The left arm of a wafer pod's docking stage, needed 300 times a year, juts from an upright back plate in a cleanroom aisle. From that plate and the port's centre line, its top takes a rail 12 mm wide and 270 mm long (164 mm left, starting 1 mm out, M3 screws every 25 mm) and two stop blocks of 24 × 9 mm (132 mm left, 180.5 and 275.5 mm out), and its underside a 12 mm cylinder mount (120 to 156 mm left, 152.5 mm out) that thrusts with 294 N along the arm, and a 10 mm gusset (180 to 190 mm left, to 235 mm out). With a 90 N pod in the outer position, one guide block presses down with 71 N at 250 mm and another lifts with 26 N at 89 mm.

The arm is a flat shelf, and its neighbours set its outline. It is 280 mm long, where the outer stop block ends, and 70 mm wide, from the mount's seat to the gusset's outer face.

At the root it bears 71 × 0.250 − 26 × 0.089 = 15.4 N m. The gusset gives the depth against that, so the plate needs only 12 mm. This takes M5 threads in its root end with 3.5 mm of metal above and below, and sinks the gusset's M4 heads under the surface.

- **Rail:** a ledge 3 mm wide and 2 mm high runs along its inner side. The rail is pushed against it, so screw clearance can't turn it.
- **Cylinder mount:** it sits in a slot 2 mm deep. The slot's wall takes the 294 N, and the screws only clamp.

Milled 6061-T6 suits 300 a year. Rail seat, ledge and root face are cut in one set-up, which keeps the rail square to the back plate.

CAD program (OpenSCAD, mm):

```openscad
// Long support arm.
// x = 0 is the port's centre line, with left negative. y = 0 is the back plate's rear face,
// 15 mm behind the arm's root, and the arm runs towards -y. z = 0 lies 25 mm above the arm's top.

$fn = 96;
eps = 0.01;

POD_FACE = 166;
DOCK_STROKE = 70;
SEAL_Y = 5;
GUIDE_W = 12;
GUIDE_PITCH = 25;
GUIDE_TOP = 13;
LEDGE_W = 3;  // the milled edge against which the rail is set
LEDGE_H = 2;
PLAY = 0.1;
DOCK_T = 12;
WAFER_Y = SEAL_Y - POD_FACE;
SUPPORT_TOP = -DOCK_T - GUIDE_TOP;
SUPPORT_T = 12;
SUPPORT_INNER = 120;
SUPPORT_OUTER = 190;
SUPPORT_END = -295;
GUSSET_END = -250;
GUSSET_T = 10;
STAGE_T = 15;
DOCK_RAIL_X = 164;
DOCK_RAIL_START = -16;
DOCK_RAIL_L = 270;
DOCK_CYLINDER_Y = -17;
DOCK_BARREL_L = 144.5;
MOUNT_T = 12;
MOUNT_END = -156;
MOUNT_SINK = 2;
MOUNT_Y = DOCK_CYLINDER_Y - DOCK_BARREL_L - MOUNT_T / 2;
MOUNT_SEAT = SUPPORT_TOP - SUPPORT_T + MOUNT_SINK;
BRACKET_Y = -47;
BRACKET_T = 14;
STOP_X = -132;
STOP_T = 9;
STOP_REACH = 1;

// M5 screws into the end of the arm
SUPPORT_SCREW_D = 5;
SUPPORT_SCREW_L = 20;
SUPPORT_SCREW_GRIP = STAGE_T - 6;
SUPPORT_SCREW_PITCH = 0.8;

// M4 gusset screws, with sunk heads
GUSSET_CLEARANCE = 4.5;
GUSSET_COUNTERBORE = 8;
GUSSET_SUNK = 7;

DOCK_RAIL_SCREW_D = 3;
STOP_SCREW_D = 3;
MOUNT_SCREW_D = 5;

support_bottom = SUPPORT_TOP - SUPPORT_T;
rail = DOCK_RAIL_X - GUIDE_W / 2;
rail_end = DOCK_RAIL_START - DOCK_RAIL_L;
rail_screw_count = floor((DOCK_RAIL_L - 15) / GUIDE_PITCH) + 1;
stop_offset = (BRACKET_T + STOP_T) / 2 + STOP_REACH;
thread_depth = ceil(2 * (SUPPORT_SCREW_L - SUPPORT_SCREW_GRIP + 1.5 * SUPPORT_SCREW_PITCH)) / 2;


module outline() {
    hull() {
        translate([-SUPPORT_OUTER, -STAGE_T - 1])
            square([SUPPORT_OUTER - SUPPORT_INNER, 1]);
        translate([-SUPPORT_OUTER + 3, SUPPORT_END + 3]) circle(3);
        translate([-SUPPORT_INNER - 2, SUPPORT_END + 2]) circle(2);
    }
}

// A hole through the whole thickness of the arm.
module through_hole(d, x, y) {
    translate([x, y, support_bottom - eps])
        cylinder(d = d, h = SUPPORT_T + 2 * eps);
}

// A blind hole from the arm's end face.
module end_hole(d, depth, x) {
    translate([x, -STAGE_T + eps, SUPPORT_TOP - SUPPORT_T / 2])
        rotate([90, 0, 0])
            cylinder(d = d, h = depth + eps);
}

module slot(w, h) {
    hull()
        for (x = [-1, 1])
            translate([x * (w - h) / 2, 0]) circle(d = h);
}


difference() {
    union() {
        translate([0, 0, support_bottom])
            linear_extrude(SUPPORT_T) outline();
        translate([-rail, rail_end, SUPPORT_TOP - 1])
            cube([LEDGE_W, -STAGE_T - rail_end, LEDGE_H + 1]);
    }

    // Support screws: the thread, and the drill's run-out below it
    for (x = [-132, -180]) {
        end_hole(SUPPORT_SCREW_D, thread_depth, x);
        end_hole(SUPPORT_SCREW_D - SUPPORT_SCREW_PITCH, thread_depth + 1.5 * SUPPORT_SCREW_PITCH, x);
    }

    // Gusset screws
    for (y = [-60, GUSSET_END + 60]) {
        through_hole(GUSSET_CLEARANCE, -SUPPORT_OUTER + GUSSET_T / 2, y);
        translate([-SUPPORT_OUTER + GUSSET_T / 2, y, SUPPORT_TOP - GUSSET_SUNK])
            cylinder(d = GUSSET_COUNTERBORE, h = GUSSET_SUNK + eps);
    }

    // Dock rail screws
    for (k = [0 : rail_screw_count - 1])
        through_hole(DOCK_RAIL_SCREW_D, -DOCK_RAIL_X,
                     DOCK_RAIL_START - DOCK_RAIL_L / 2 + (k - (rail_screw_count - 1) / 2) * GUIDE_PITCH);

    // Dock stop screws
    for (y = [stop_offset, -DOCK_STROKE - stop_offset], x = [-7, 7])
        through_hole(STOP_SCREW_D, STOP_X + x, WAFER_Y + BRACKET_Y + y);

    // Seat of the cylinder's mount, and its screws
    translate([-SUPPORT_INNER, MOUNT_Y, support_bottom - eps])
        linear_extrude(MOUNT_SINK + eps)
            slot(2 * (MOUNT_T - MOUNT_END - SUPPORT_INNER), MOUNT_T + PLAY);
    for (x = [-127, -149])
        through_hole(MOUNT_SCREW_D, x, MOUNT_Y);
}
```
